Two rails, one on each side of a drone's battery, anchor the hook-and-loop strap that holds the 66 g pack down in turns and bumps. Each stands on the flat top of a 2.5 mm plate, held by two M2 × 5 screws from below, 22 mm apart; the strap, 15 mm wide and 1 mm thick, must thread under the rail midway between them, and the side of the pack is 4 mm from the line of the screws. The strap is pulled tight by hand at every pack change, so nothing may cut it, and the yearly need is 12,000.

This is a small bridge with a threaded foot at each end. Aluminium 6061-T6 takes the M2 threads directly, so no nuts are needed on top of the plate. They are 3.4 deep, for the 2.5 mm of screw that comes through.

The opening under the rail is 16 × 2.4, which gives the strap 0.5 at each edge and room to be threaded by hand. Above it a 2.6 mm thick bridge carries the pull. The feet are 5 wide to leave metal round the threads; between them the rail narrows to 3, where the strap wraps round it. At 2.5 from the screw line to its inner face, the rail stays 1.5 clear of the pack.

Opening, threads and outline are all milled from the underside. The rail is then turned over, faced to 5 high and given a 0.8 bevel along its top edges, which spares the strap there. The bridge's lower edges are rounded to 0.3, as the tight strap bends round them too: left square they could cut it, and deburring alone would give them no set radius. A small ball-nosed cutter rounds them from the underside, before the rail is turned over; the last half millimetre beside each foot, which the ball can't finish, is dressed by hand to match.

The part in build123d (millimetres):

```python
"""Strap rail."""

from build123d import *

M2 = 2
M2_PILOT = 1.6
RAIL_SCREWS = 22
THREAD_DEPTH, DRILL_DEPTH = 3.4, 4.1  # the rail's blind M2 holes
RAIL_EDGE = [(0, 13.5, 0), (2.5, 13.5, 1.2), (2.5, 8.9, 1.2), (1.5, 7.8, 1.5)]  # a quarter of the rail's plan
RAIL_H, RAIL_GAP, RAIL_BEVEL = 5, (16, 2.4), 0.8
BRIDGE_ROUND = 0.3  # on the bridge's lower edges, where the tight strap bends
UP = (Align.CENTER, Align.CENTER, Align.MIN)


def symmetric(half):
    """A whole outline from its half at positive x, which starts and ends on the centre line."""
    return half[1:-1] + [(-p[0], *p[1:]) for p in half[-2:0:-1]]


def outline(corners):
    """A face through corners (x, y) or (x, y, radius)."""
    area = sum(a[0] * b[1] - a[1] * b[0] for a, b in zip(corners, corners[1:] + corners[:1]))
    corners = corners if area > 0 else corners[::-1]
    face = Face(Wire.make_polygon([c[:2] for c in corners]))
    for x, y, radius in (c for c in corners if len(c) > 2 and c[2]):
        face = face.fillet_2d(radius, [face.vertices().sort_by_distance((x, y, 0))[0]])
    return face


def rail_plan():
    return outline(symmetric(RAIL_EDGE + [(x, -y, r) for x, y, r in reversed(RAIL_EDGE)]))


with BuildPart() as bridge:  # rounded first, then cut to the opening's length, so that the round runs right up to the feet
    extrude(rail_plan().moved(Pos(0, 0, RAIL_GAP[1])), RAIL_H - RAIL_GAP[1])
    chamfer(bridge.faces().sort_by(Axis.Z)[-1].edges(), RAIL_BEVEL)
    fillet(bridge.faces().sort_by(Axis.Z)[0].edges(), BRIDGE_ROUND)
    Box(10, RAIL_GAP[0], RAIL_H, align=UP, mode=Mode.INTERSECT)

with BuildPart() as rail:
    extrude(rail_plan(), RAIL_H)
    chamfer(rail.faces().sort_by(Axis.Z)[-1].edges(), RAIL_BEVEL)
    Box(10, RAIL_GAP[0], RAIL_H, align=UP, mode=Mode.SUBTRACT)
    add(bridge.part)
    with GridLocations(0, RAIL_SCREWS, 1, 2):
        Cylinder(M2 / 2, THREAD_DEPTH, align=UP, mode=Mode.SUBTRACT)
        Cylinder(M2_PILOT / 2, DRILL_DEPTH, align=UP, mode=Mode.SUBTRACT)

result = rail.part
```
